Insulation is needed between the copper and the steel in each armature slot of a 180 V motor.

Heights in the slot are from the armature's axis, measured along the slot's middle. The slot's bottom is round, 2.2 mm radius, its lowest point at 12.8 mm. The flanks open at 15° to each side of the slot's middle and end under the tooth tips at 28.8 mm, where the corners have a 0.5 mm radius. The core is 68 mm long with a 1.5 mm insulator on each end, slotted to match. After winding, a channel-shaped closing piece goes in under the tooth tips. Its legs reach down to 24.8 mm, inside your part.

The wire is laid in under tension and then varnished. It runs at about 137 °C. I want at least 3 mm of surface path from wire to steel everywhere. Every 0.1 mm of thickness costs copper. Each motor has 12 slots: 144,000 a year.

Aramid paper stands 137 °C for good, resists the wire's edges and takes up varnish. At 0.25 mm it costs little of the slot. A steel-rule die cuts plain rectangles, and a hot blade folds each into a U that follows the round bottom and both flanks.

The surface path sets the other two sizes. Lengthwise the liner is 75 mm: the core, both insulators and 2 mm more at each end. From the wire to the steel that makes 3.5 mm. At the top the legs stop at a height of about 28.2 mm, just below the slot's corner radius, with square ends. They overlap the closing piece's legs from 24.8 mm up, which is 3.5 mm along the flank.

Nothing fastens it. The wire traps it, and the varnish bonds it.

The part in CadQuery (millimetres):

```python
"""Slot liner."""

from math import cos, radians, sin, tan
import cadquery as cq

SHEETS = 136
SHEET_T = 0.5
CORE_L = SHEETS * SHEET_T
SLOTS = 12
TOOTH_W = 3.4
SLOT_ROOT = 15
SLOT_TOP = 28.8
SLOT_CORNER = 0.5
SLOT_HALF_ANGLE = 180 / SLOTS
SLOT_ROOT_R = SLOT_ROOT * sin(radians(SLOT_HALF_ANGLE)) - TOOTH_W / 2
INSULATOR_T = 1.5
LINER_T = 0.25
LINER_PROUD = 2
LINER_TOP = SLOT_TOP - SLOT_CORNER - 0.1
SLOT_L = CORE_L + 2 * (INSULATOR_T + LINER_PROUD)


def slope(angle):
    return tan(radians(angle))


def polar(r, angle):
    return cq.Vector(r * cos(radians(angle)), r * sin(radians(angle)), 0)


def slot_half_width(x, inset=0.0):
    """Of a slot that lies along X, between teeth with parallel flanks."""
    return x * slope(SLOT_HALF_ANGLE) - (TOOTH_W / 2 + inset) / cos(radians(SLOT_HALF_ANGLE))


root = cq.Vector(SLOT_ROOT, 0, 0)
inner_r = SLOT_ROOT_R - LINER_T
outer_foot = root + polar(SLOT_ROOT_R, 90 + SLOT_HALF_ANGLE)
inner_foot = root + polar(inner_r, 90 + SLOT_HALF_ANGLE)

# Square ends to both legs
inner_end = cq.Vector(LINER_TOP, slot_half_width(LINER_TOP, LINER_T), 0)
outer_end = inner_end + polar(LINER_T, 90 + SLOT_HALF_ANGLE)

result = (
    cq.Workplane("XY")
    .moveTo(inner_end.x, inner_end.y)
    .lineTo(outer_end.x, outer_end.y)
    .lineTo(outer_foot.x, outer_foot.y)
    .threePointArc((SLOT_ROOT - SLOT_ROOT_R, 0), (outer_foot.x, -outer_foot.y))
    .lineTo(outer_end.x, -outer_end.y)
    .lineTo(inner_end.x, -inner_end.y)
    .lineTo(inner_foot.x, -inner_foot.y)
    .threePointArc((SLOT_ROOT - inner_r, 0), (inner_foot.x, inner_foot.y))
    .close()
    .extrude(SLOT_L)
)
```
